This is the floor between a 380 mm fan wheel and the filter below it; from the fan's axis and the floor's underside, the side walls stand at x = ±282.6 mm, and perforated trays meet it on slanted lines from y = 380 at the left wall to 258 at the right, and the same half a turn round. A motor carrier is riveted below along y = ±73, with tabs 112 mm wide rising at both walls; the 80 mm stator passes through, turning parts start 4.5 mm up, two curved air guides stand on top, and a 7 mm motor lead must be laid in from the centre to x = -152, then clipped below at x = -141, y = 100, 210 and 320. The fan turns at up to 22.5 revolutions a second and the floor must not resonate with it; 2,000 are needed a year, for indoor air and at low cost.

A flat sheet this wide would drum, so the deck is a tray, laser cut and folded from 0.91 mm galvanised steel. The two slanted edges turn up 25 mm. One such rim has 0.91 x 25³ / 12 = 1,185 mm⁴, against 40 mm⁴ for the whole 634 mm of flat sheet. Each rim is riveted to the neighbouring tray's in five places, so the floor works as one. Its resonance still has to be tested.

The long sides turn up 19 mm and take nine rivets each into the walls. They stop at 116 mm notches, where the carrier's tabs come up with 2 mm to spare at each end.

A 100 mm hole clears the stator by 10 mm all round. A 30 mm wide slot runs from it past x = -152, so the lead can be laid down into the carrier as the motor goes in. Three holes take clinch nuts for the clips.

CAD program (build123d, mm):

```python
"""Fan deck. The origin lies on the fan's axis, 112 mm above the deck's underside; z points up."""

from math import atan2, degrees
from build123d import *

SHEET, BEND_R = 0.91, 1
HEAVY = 1.52
SETBACK = SHEET + BEND_R
RIVET_HOLE = 3.4
CLINCH_HOLE = {3: 4.2, 4: 5.4, 5: 6.4, 6: 8.7}
BODY_W = 567
INSIDE = BODY_W / 2 - SHEET  # what goes between the walls is bent to this size +0/-0.4
DECK_RIVET_Z = -102
DECK_RIVETS_Y = [80 + 71 * k for k in range(5)] + [-74 - 56 * k for k in range(4)]
DECK_Z, DECK_FLANGE, DECK_LONG, DECK_SHORT, DECK_HOLE = -112, 19, 378, 256, 100
DECK_TOP, DECK_HALF = DECK_Z + SHEET, INSIDE - SETBACK
DECK_SLANT = degrees(atan2(DECK_LONG - DECK_SHORT, 2 * DECK_HALF))
RIM_TOP, RIM_GAP, RIM_RIVETS_X = -87, 8, [128 * k for k in range(-2, 3)]
SUPPORT_TAB = 112
SUPPORT_RIVETS = [(x, y) for x in range(-250, 251, 100) for y in (-73, 73)]
GUIDE_X = -265
GUIDE_Y = -210
GUIDE_R = 220
GUIDE_END = 40
GUIDE_RIVETS = [p for s in (8, 26) for p in ((GUIDE_X + GUIDE_R + GUIDE_END - s, GUIDE_Y + 9), (GUIDE_X + 9, GUIDE_Y + GUIDE_R + GUIDE_END - s))]
RIM_RIVET_Z = -95
VENT_PITCH = 16
LEAD_X = -9.5 * VENT_PITCH
LEAD_SLOT = 30
CLIPS_Y = (100, 210, 320)
CLIP_REACH = 11
FLIP = Rot(180, 0, 0)


def twice(places):
    """The places, and the same half a turn round the fan."""
    return [Rot(0, 0, turn) * place for turn in (0, 180) for place in places]


def on_side(y, z):
    return Pos(-BODY_W / 2, y, z) * Rot(0, -90, 0)


def deck_edge(x):
    return (DECK_LONG + DECK_SHORT) / 2 - (DECK_LONG - DECK_SHORT) / 2 * x / DECK_HALF


deck_rivets = twice([on_side(y, DECK_RIVET_Z) for y in DECK_RIVETS_Y])
guide_rivets = twice([Pos(x, y, DECK_TOP + SHEET) for x, y in GUIDE_RIVETS])
baffle_rivets = twice([Pos(0, deck_edge(0)) * Rot(0, 0, -DECK_SLANT) * Pos(x, SETBACK + SHEET, RIM_RIVET_Z) * Rot(-90, 0, 0) for x in RIM_RIVETS_X])
support_rivets = [Pos(x, y, DECK_TOP) for x, y in SUPPORT_RIVETS]
clip_feet = [Pos(LEAD_X + CLIP_REACH, y, DECK_Z) * FLIP for y in CLIPS_Y]


def band(points, t, radius):
    """The section of a sheet whose middle follows the points."""
    with BuildSketch() as section:
        with BuildLine():
            FilletPolyline(*points, radius=radius)
        trace(line_width=t)
    return section.sketch


def folded(plane, points, length, t=SHEET, r=BEND_R):
    """A strip folded along the points, half its length to each side of the plane."""
    with BuildPart() as strip:
        with BuildSketch(plane):
            add(band(points, t, r + t / 2))
        extrude(amount=length / 2, both=True)
    return strip.part


def pierce(places, d):
    """Holes through the sheets that lie at these places."""
    with Locations(*places):
        Cylinder(d / 2, 4 * HEAVY, mode=Mode.SUBTRACT)


def rim(a, b, z):
    """A tray's edge from a to b, turned up; the tray lies to the left, its underside at z."""
    a, b, up, reach = Vector(a), Vector(b), Vector(0, 0, 1), SETBACK - SHEET / 2
    points = [(-SETBACK, z + SHEET / 2), (reach, z + SHEET / 2), (reach, RIM_TOP)]
    return folded(Plane((a + b) / 2, (b - a).cross(up), a - b), points, (b - a).length - 2 * RIM_GAP)


x, z, notch = SHEET / 2 - INSIDE, DECK_Z + SHEET / 2, SUPPORT_TAB / 2 + 2
with BuildPart() as deck:
    with BuildSketch(Plane.XY.offset(DECK_Z)):
        Polygon((-DECK_HALF, DECK_LONG), (-DECK_HALF, -DECK_SHORT), (DECK_HALF, -DECK_LONG), (DECK_HALF, DECK_SHORT), align=None)
        with PolarLocations(DECK_HALF, 2):  # the support's tabs come up through these
            RectangleRounded(8, 2 * notch, 1, mode=Mode.SUBTRACT)
        Circle(DECK_HOLE / 2, mode=Mode.SUBTRACT)
        with Locations((LEAD_X / 2, 0)):
            SlotCenterToCenter(-LEAD_X, LEAD_SLOT, mode=Mode.SUBTRACT)
    extrude(amount=SHEET)
    cross_rim = rim((DECK_HALF, DECK_SHORT), (-DECK_HALF, DECK_LONG), DECK_Z)
    with PolarLocations(0, 2):
        add(cross_rim)
    for a, b in ((notch, DECK_LONG), (-DECK_SHORT, -notch)):
        flange = folded(Plane.XZ.offset(-(a + b) / 2), [(0, z), (x, z), (x, DECK_Z + DECK_FLANGE)], b - a)
        with PolarLocations(0, 2):
            add(flange.split(Plane.YZ.offset(-DECK_HALF), Keep.BOTTOM))
    pierce(deck_rivets + baffle_rivets + guide_rivets + support_rivets, RIVET_HOLE)
    pierce(clip_feet, CLINCH_HOLE[4])

result = deck.part
```
